A robot's forearm needs its main member, between the elbow casting and the fitting that carries the wrist.

Interfaces, from the elbow end, along the tube's axis:
- It fills the 239.5 mm between a trim ring (Ø76) at the elbow and a shoulder on the wrist fitting.
- A Ø66.9 spigot, 24 mm long, enters each end and is the only support there.
- Each spigot has a 3 mm dowel, centred 2.5 mm from the tube's end, that stands out to radius 34.5. Both are on the same side. They fix the angle and must not show from outside.
- Spare cable lies inside in a coil of up to Ø55.

Bending peaks at 294 N·m at the elbow end. The arm carries its own weight, so grams count. 1,500 a year.

The spigots go inside, so the outside can stay plain: Ø72 from end to end, turned in 6061-T6 and painted.

Each end is bored to 67 mm for 25 mm, which gives 0.05 mm of glue all round and 1 mm to spare beyond the spigot. Between them the bore is 65 mm, with a short cone at each change. The wall is thus 3.5 mm along the tube and 2.5 mm at the laps. The thin part sees 294,000 / 9,170 = 32 MPa at the elbow end. The glue sees 294,000 / (π × 33.5² × 24) = 3.5 MPa.

A keyway, 3.05 mm wide and 4.5 mm long, is milled inside each end for the dowel. Its floor is at radius 35, so 1 mm of metal still covers it. The cable coil has 5 mm of room all round.

CAD program (build123d, mm):

```python
"""Forearm tube."""

import math
from types import SimpleNamespace
from build123d import *

FOREARM = 376
WRIST_OFFSET = 102.5  # forearm to axis 5, and axis 4 to axis 6
LEAD_IN = 0.5
EDGE = 0.3
CIRCLIP = {22: (1.2, 21, 4.2, 2.8, 1.5), 32: (1.5, 30.3, 5.2, 3.6, 2.6)}  # DIN 471: thickness, groove, height of the lugs, width opposite the gap, shaft beyond the groove


def around(count, first=0):
    return [first + k * 360 / count for k in range(count)]


def screws(d, length, circle, angles):
    """A ring of screws: thread, length, bolt circle and angles."""
    return SimpleNamespace(d=d, length=length, circle=circle, angles=angles)


RIM_SLANT = 10
BOARD = 1.6
STANDOFF = 15
READER_STANDOFF = 6
READER_GAP = 1.3  # encoder tracks to their board: a read head of 0.9, and 0.4 of air set by feeler
POLE_PAIR, TRACK_SPACING, TRACK_WIDTH = 2.56, 3.6, 3  # iC-MU: period of the master track, its distance from the nonius track
RING_LIP = 0.8
MOTOR_RING_TRAVEL = 0.5
LINING = 0.5
MAGNET_OVERHANG = 2


class Module:
    """The sizes of one joint module, and the stations along its axis that follow from them."""

    def __init__(self, **sizes):
        vars(self).update(sizes)
        self.port_face = self.port_rim - self.recess
        self.face_z = self.port_face - self.offset
        self.flange_z = self.face_z + self.flange_t
        self.locator_z = (self.recess - LEAD_IN) / 2
        self.bearing_z = self.flange_z + self.wrench_gap
        self.carrier_z = self.bearing_z + self.bearing_w
        self.seat_z = self.carrier_z + self.carrier_flange
        self.boss_z = self.carrier_z - self.boss_pocket
        self.floor_z = self.boss_z + self.gear_length
        self.spline_z = self.floor_z - self.spline_w
        self.shaft_z = self.floor_z - 1.5
        self.back_z = self.floor_z + self.floor_t
        self.web_z = self.back_z + 1
        self.seal_z = self.floor_z + 0.5
        self.front_z = self.seal_z + self.front[2] + 1
        self.rotor_z = self.front_z + self.front[2] + 2
        self.stack_z = self.rotor_z + MAGNET_OVERHANG
        self.stop_z = self.stack_z + self.stack
        self.spring_z = self.stop_z + MAGNET_OVERHANG
        self.clutch_z = self.spring_z + self.clutch_spring[1]
        self.star_z = self.clutch_z + self.pressure_t + LINING
        self.star_top = self.star_z + self.star_t
        self.clip_z = self.star_top + LINING + self.pressure_t
        self.clip_top = self.clip_z + CIRCLIP[self.hub_d][0]
        self.rear_z = self.clip_top + CIRCLIP[self.hub_d][4]
        self.deck_z = self.rear_z + 2
        self.washer_z = self.rear_z + self.rear[2]
        self.plate_z = self.deck_z + self.plate_t
        self.reader_z = self.plate_z + READER_STANDOFF
        self.track_z = self.reader_z - READER_GAP
        self.tail_z = self.track_z - RING_LIP - MOTOR_RING_TRAVEL
        self.guide_z = self.tail_z - self.tail[2]
        self.output_track_z = self.reader_z + BOARD + READER_GAP
        self.head_r = round(self.pole_pairs * POLE_PAIR / (2 * math.pi) - TRACK_SPACING / 2, 2)
        self.track_d = round(2 * self.head_r + TRACK_SPACING + TRACK_WIDTH)
        self.board_z = self.plate_z + STANDOFF
        self.post_top = self.board_z + BOARD + self.post
        self.ring_d = self.bearing_d + 2 * self.ring_wall
        self.rim = Plane((0, 0, self.rim_z)).rotated((0, -RIM_SLANT, 0))


SMALL = Module(
    name="Small", joints=(4, 5, 6), offset=WRIST_OFFSET, rated=10, peak=36, speed=180,
    barrel_d=75, nose_d=73.4, nose_z=-42, scallop_z=-25, scallop_r=64, lip_d=78, rim_z=32.5,
    port_d=73, port_rim=51.5, blend=3,
    cap_d=77, bead_d=81, cap_top=63.5, cap_edge=7, facet_at=21, facets=(90, 270),
    cap_screws=screws(3, 6, 59, around(3, 60)), cap_recess=7.5,
    flange_d=71, band_d=73.8, band_z=-50.6,
    recess=5, spigot_d=68, flange_t=7, wrench_gap=4.5, keyhole=7, twist=11, ring_wall=1.5, ring_play=0.3,
    coupling=screws(3, 12, 58, [a for a in around(12) if a % 180]), flange_screws=screws(3, 12, 40, (45, 75, 165, 195, 285, 315)), race_thread=3.6,
    wall=3, cap_wall=2.8, cap_roof=2, sleeve_wall=2.5, window_d=15, window_z=5, port_ring=30,
    bearing_d=68, seat_d=68.02, bearing_w=10, rollers=50, roller=3, pilot_d=28, race_pilot=54, bearing_screws=screws(3, 16, 61, around(8, 22.5)),
    gear_size=14, gear_d=35.6, gear_length=24.5, spline_d=50, spline_w=6, spline_screws=screws(3, 12, 44, around(6)),
    boss_d=26, boss_t=3, boss_pocket=4, clamp_t=1, boss_screws=screws(3, 8, 20, around(10)),
    cam_screws=screws(2.5, 8, 19.5, around(4, 45)), carrier_flange=3, carrier_d=53.2, floor_t=6,
    seal=(24, 32, 4), front=(25, 32, 4), front_name="6705", rear=(20, 27, 4), rear_name="6704", tail=(12, 18, 4), tail_name="6701",
    stator_d=50, stack=14, overhang=4, stator_rim=1.6, gap_d=35, rotor_bore=26, register_d=48, watts=160, amps=3.3,
    hub_d=22, hub_flats=20.4, brake_d=27, pressure_t=0.8, star_t=1.5, tooth=(3.5, 2, 3), clutch_spring=(6.7, 2.7, 32), spring_wire=0.3,
    pin_d=3, pin_r=20.2, knob_d=4.5, solenoid_d=10, solenoid_thread=6, pin_spring=(0.25, 0.35),
    plate_d=67.4, plate_t=5, plate_screws=screws(3, 10, 61, around(4, 45)), notch=12, notch_r=28, bus_angle=22, leads_angle=158,
    tube_d=12, tube_bore=10, tube_flange=24, tube_screws=screws(2, 6, 18, around(4, 45)), bundle=3,
    pole_pairs=32, ring_screw=(2, 4), ring_screw_angle=200, reader_d=50, reader_screws=screws(2.5, 5, 40, (45, 135)), board_d=67, post=6,
    sockets=dict(TB1=(-1.5, -25.5, 90), J1=(6.8, -23, 90), TB2=(2, 18.5, 0), J2=(7, 10.5, 0), J3=(-27.4, 10.25, 90), J4=(-24, -14.5, 270), J5=(-11, 22, 90)),
)
DOWEL_SLOT = 3.05
DOWEL_SLOT_LENGTH = 4.5
KEYWAY_FLOOR = 35
FORE_D = 72
FORE_BORE, FORE_SPIGOT, FORE_LAP = 65, 67, 24
ELBOW_NECK = 76
TRIM_W = 4
GROOVE_RING_W = 5
FORE_TUBE = FOREARM - ELBOW_NECK - TRIM_W - SMALL.port_rim - GROOVE_RING_W


class Radius(float):
    """Marks a corner of a profile as rounded; a plain number chamfers it."""


def contour(corners):
    """A turned profile's points (r, z, centre of the arc that leads there) from its corners (diameter, z, chamfer or Radius)."""
    spots, points = [Vector(c[0] / 2, c[1]) for c in corners], []
    for k, (corner, at) in enumerate(zip(corners, spots)):
        if len(corner) == 2:
            points.append((at.X, at.Y, None))
            continue
        back, on = (spots[k - 1] - at).normalized(), (spots[(k + 1) % len(spots)] - at).normalized()
        half, cut, centre = math.acos(back.dot(on)) / 2, corner[2], None
        if isinstance(cut, Radius):
            centre = tuple(at + (back + on).normalized() * (cut / math.sin(half)))[:2]
            cut /= math.tan(half)
        points += [(*tuple(at + back * cut)[:2], None), (*tuple(at + on * cut)[:2], centre)]
    return points


def profile(corners):
    """The half section of a turned piece, to be revolved about Z."""
    points = contour(corners)
    with BuildSketch(Plane.XZ) as half:
        with BuildLine():
            for (r0, z0, _), (r1, z1, centre) in zip(points[-1:] + points, points):
                if centre:
                    middle = (Vector(r0 + r1, z0 + z1) / 2 - centre).normalized() * math.dist((r1, z1), centre) + centre
                    ThreePointArc((r0, z0), middle, (r1, z1))
                else:
                    Line((r0, z0), (r1, z1))
        make_face()
    return half.sketch


def forearm_tube_profile():
    lap, far = FORE_LAP + 1, FORE_TUBE
    return [(FORE_SPIGOT, 0, LEAD_IN), (FORE_D, 0, EDGE), (FORE_D, far, EDGE), (FORE_SPIGOT, far, LEAD_IN), (FORE_SPIGOT, far - lap), (FORE_BORE, far - lap - 1), (FORE_BORE, lap + 1), (FORE_SPIGOT, lap)]


with BuildPart() as tube:
    revolve(profile(forearm_tube_profile()), Axis.Z)
    with BuildSketch(Plane.XY, Plane.XY.offset(FORE_TUBE - DOWEL_SLOT_LENGTH)):  # a keyway inside each end for its spigot's dowel
        with Locations((KEYWAY_FLOOR - 2, 0)):
            RectangleRounded(4, DOWEL_SLOT, 0.75)
    extrude(amount=DOWEL_SLOT_LENGTH, mode=Mode.SUBTRACT)

result = tube.part
```
